Two bars, front and rear, join the uprights of a tilting fixture and stand it on a measuring table. Datum: the table's face, under the fixture's centre.

- The uprights' inner faces are 260 mm apart. For each bar an upright has two M5 screw holes, 10 and 28 mm above the table.
- The bars' centre lines lie 75 mm before and behind the datum. The uprights end at 85 mm.
- Under each bar the table has M5 threads 105 mm left and right of the middle, and in the middle a 6 mm pin standing 5 mm proud.
- The cradle sweeps a radius of 132 mm about an axis 165 mm above the table.
- The front bar shows a name plate with two M4 screws 144 mm apart, 22 mm above the table.
- Load: a fixture of about 8 kg, and a 45 N hand pull at the height of the axis.
- 50 a year, all alike.

The pull makes 45 x 165 = 7.4 Nm, or 50 N on each bar over their 150 mm spacing. Strength is no issue; the bar's size comes from its screws and from the cradle.

It is a 260 x 20 x 38 mm block of 6061. The height takes two M5 threads in each end, 18 mm apart, so an upright cannot turn on its screws. The inner top edge is 143 mm from the cradle's axis, 11 mm outside the sweep.

Two M5 screws go down through the bar. Their heads sink 8 mm, out of the way. A reamed hole 6 mm deep in the underside drops over the pin, and the two bars' pins together fix the fixture's place and angle.

Both bars have the M4 holes for the name plate. The rear one does not use them, but there is only one piece to make and no way to mix them up.

The model, in FreeCAD:

```python
"""Tie bar, its front toward -y. The origin is in the middle of its underside, over the pin: 75 mm before or behind the fixture's centre."""

import FreeCAD as App
import Part
from FreeCAD import Vector

SLIP = 0.04  # play of a pilot, on diameter
DRILL_POINT = 0.3  # of the drill's diameter
PITCH = {4: 0.7, 5: 0.8}
CLEAR = {5: 5.5}
COUNTERBORE = {5: 10}
UPRIGHT_X = 130
TIE_BAR_WIDTH, TIE_BAR_HEIGHT = 20, 38
TIE_BAR_SCREWS = 105
TIE_BAR_PIN = (6, 12)
TYPE_PLATE_Z, TYPE_PLATE_SCREWS = 22, 72

# Directions into the material
UP = Vector(0, 0, 1)
DOWN = Vector(0, 0, -1)
BACK = Vector(0, 1, 0)
RIGHT = Vector(1, 0, 0)
LEFT = Vector(-1, 0, 0)


def drilled(mouth, into, d, deep):
    """A blind drilling with its conical point, deep to the full diameter."""
    return [
        Part.makeCylinder(d / 2, deep, mouth, into),
        Part.makeCone(d / 2, 0, DRILL_POINT * d, mouth + into * deep, into),
    ]


def ream(body, mouth, into, d, depth):
    pilot, deep = round((d - 0.2) * 20) / 20, depth + 1
    return body.cut([Part.makeCylinder(d / 2, depth, mouth, into)] + drilled(mouth, into, pilot, deep))


def tap(body, mouth, into, m, depth):
    pitch = PITCH[m]
    core, deep = round((m - pitch) * 20 + 0.01) / 20, depth + 3 * pitch
    return body.cut([Part.makeCylinder(m / 2, depth, mouth, into)] + drilled(mouth, into, core, deep))


def counterbore(body, mouth, into, m, depth, sink):
    d, wide = CLEAR[m], COUNTERBORE[m]
    return body.cut([
        Part.makeCylinder(wide / 2, sink, mouth, into),
        Part.makeCylinder(d / 2, depth, mouth, into),
    ])


BAR_ENDS = [10, TIE_BAR_HEIGHT - 10]  # heights of the end screws

x = UPRIGHT_X
body = Part.makeBox(2 * x, TIE_BAR_WIDTH, TIE_BAR_HEIGHT, Vector(-x, -TIE_BAR_WIDTH / 2, 0))

for side in (-1, 1):
    body = counterbore(body, Vector(side * TIE_BAR_SCREWS, 0, TIE_BAR_HEIGHT), DOWN, 5, TIE_BAR_HEIGHT, 8)

body = ream(body, Vector(0, 0, 0), UP, TIE_BAR_PIN[0] + SLIP, TIE_BAR_PIN[1] / 2)

for side in (-1, 1):
    body = tap(body, Vector(side * TYPE_PLATE_SCREWS, -TIE_BAR_WIDTH / 2, TYPE_PLATE_Z), BACK, 4, 8)

for side, into in ((-1, RIGHT), (1, LEFT)):
    for z in BAR_ENDS:
        body = tap(body, Vector(side * x, 0, z), into, 5, 12)

result = body.removeSplitter()
Part.show(result)
```
